- Joins a drone's leg strut to its ground skid. Two identical pieces face each other across the plane of the two tube axes.
- Datum: where those axes meet, at right angles.
- Skid: 10 mm tube running through, with a 3 mm cross hole at the datum.
- Strut: 14 mm tube ending 6.5 mm from the datum, with a 3 mm cross hole at 20 mm. Both holes are square to the joint's plane; both tube walls are 1 mm.
- The skid's axis stands 9.5 mm above the floor, and the joint must not touch when the aircraft is at rest.
- Hard landing: about 1 kN along the strut. Neither tube may turn or slide.
- Wet grass, grit, -20 to +55 °C.
- 1,200 a year.

Identical halves need one mould, and 1,200 a year pays for it. Glass-filled nylon is stiff enough to clamp and does not rust.

Each half stops 0.3 mm short of the joint's plane, so two M3 screws pinch both tubes before the halves meet. The screws sit in the corners between skid and strut, 13 mm to each side and 11 mm up, where they grip both.

Friction alone could slip, so a 2.8 mm peg in each channel reaches 1.5 mm inward, through the 1 mm tube wall. The pegs do not carry the landing. The strut's end stands on a floor about 1.5 mm thick over the skid: 1 kN on its 41 mm² ring is 25 MPa.

Walls are 2 mm, so the underside is 7 mm from the skid's axis and clears the ground by 2.5 mm. The piece is 35.3 mm long and reaches 33.5 mm up the strut from the skid's axis. Its end faces have 4° of draft, and the flat parting lies in the joint.

The model, in build123d:

```python
"""Tee half."""

import math
from build123d import *

CLEAR = {2.5: 2.9, 3: 3.4, 4: 4.5}
SKID_D = 10
STRUT_D = 14
STRUT_START = 6.5
TEE_WALL, TEE_L, TEE_H, TEE_GAP, TEE_WEB, TEE_SCREW, TEE_EAR_R, TEE_DRAFT = 2, 36, 34, 0.3, 3, (13, 11), 4.5, 4
TEE_BLEND = 0.6
TEE_PEG_D = 2.8
TEE_PEG_L = 1.5
STRUT_PEG_Z = 20


def tan(angle):
    return math.tan(math.radians(angle))


FLIP = Rot(180, 0, 0)


def half_section(points, axis=Axis.Z):
    """Half section of a round piece from (diameter, place along the axis) pairs."""
    flat = [(d / 2, 0, h) if axis == Axis.Z else (h, 0, d / 2) for d, h in points]
    return Face(Wire.make_polygon(flat))


def drilled(points, d):
    """Through holes along z, as a list of cutting tools."""
    return [Solid.make_cylinder(d / 2, 1000, Plane((x, y, -500))) for x, y in points]


TEE_SCREWS = [(TEE_SCREW[0], TEE_SCREW[1]), (-TEE_SCREW[0], TEE_SCREW[1])]


def tee_form():
    """Outside of one tee half: the skid runs along x, the strut along y."""
    skid, strut = SKID_D + 2 * TEE_WALL, STRUT_D + 2 * TEE_WALL
    with BuildPart() as form:
        revolve(FLIP * half_section([(0, -TEE_L / 2), (skid, skid / 2 * tan(TEE_DRAFT) - TEE_L / 2), (skid, TEE_L / 2 - skid / 2 * tan(TEE_DRAFT)), (0, TEE_L / 2)], Axis.X), Axis.X)
        revolve(Rot(-90, 0, 90) * half_section([(0, 0), (SKID_D + TEE_WALL, 0), (strut, SKID_D / 2), (strut, TEE_H - strut / 2 * tan(TEE_DRAFT)), (0, TEE_H)]), Axis.Y)
        fillet(form.edges(Select.NEW), TEE_BLEND)
        with BuildSketch() as web:
            x, y = TEE_SCREW[0] + TEE_EAR_R, TEE_SCREW[1] + TEE_EAR_R
            Polygon((x - 2, 0), (x, y - 1), (0, TEE_H - 2), (-x, y - 1), (2 - x, 0), align=None)
            fillet(web.vertices().group_by(Axis.Y)[1], TEE_EAR_R)
        extrude(amount=TEE_WEB, both=True)
        fillet(form.edges(Select.NEW), TEE_BLEND)
        split(bisect_by=Plane.XY.offset(TEE_GAP))
    return form.part


def tee_channels():
    lead = STRUT_D / 2 * tan(TEE_DRAFT / 2)
    strut = Solid.revolve(Rot(-90, 0, 0) * half_section([(0, STRUT_START - lead), (STRUT_D, STRUT_START), (STRUT_D, 2 * TEE_H), (0, 2 * TEE_H)]), 360, Axis.Y)
    pegs = [Solid.make_cylinder(TEE_PEG_D / 2, d, Plane((0, y, d / 2 - TEE_PEG_L))) for d, y in ((SKID_D, 0), (STRUT_D, STRUT_PEG_Z))]
    return [Solid.make_cylinder(SKID_D / 2, 2 * TEE_L, Plane.YZ.offset(-TEE_L)).cut(pegs[0]), strut.cut(pegs[1]), *drilled(TEE_SCREWS, CLEAR[3])]


with BuildPart() as half:
    add(tee_form())
    add(tee_channels(), mode=Mode.SUBTRACT)

result = half.part
```
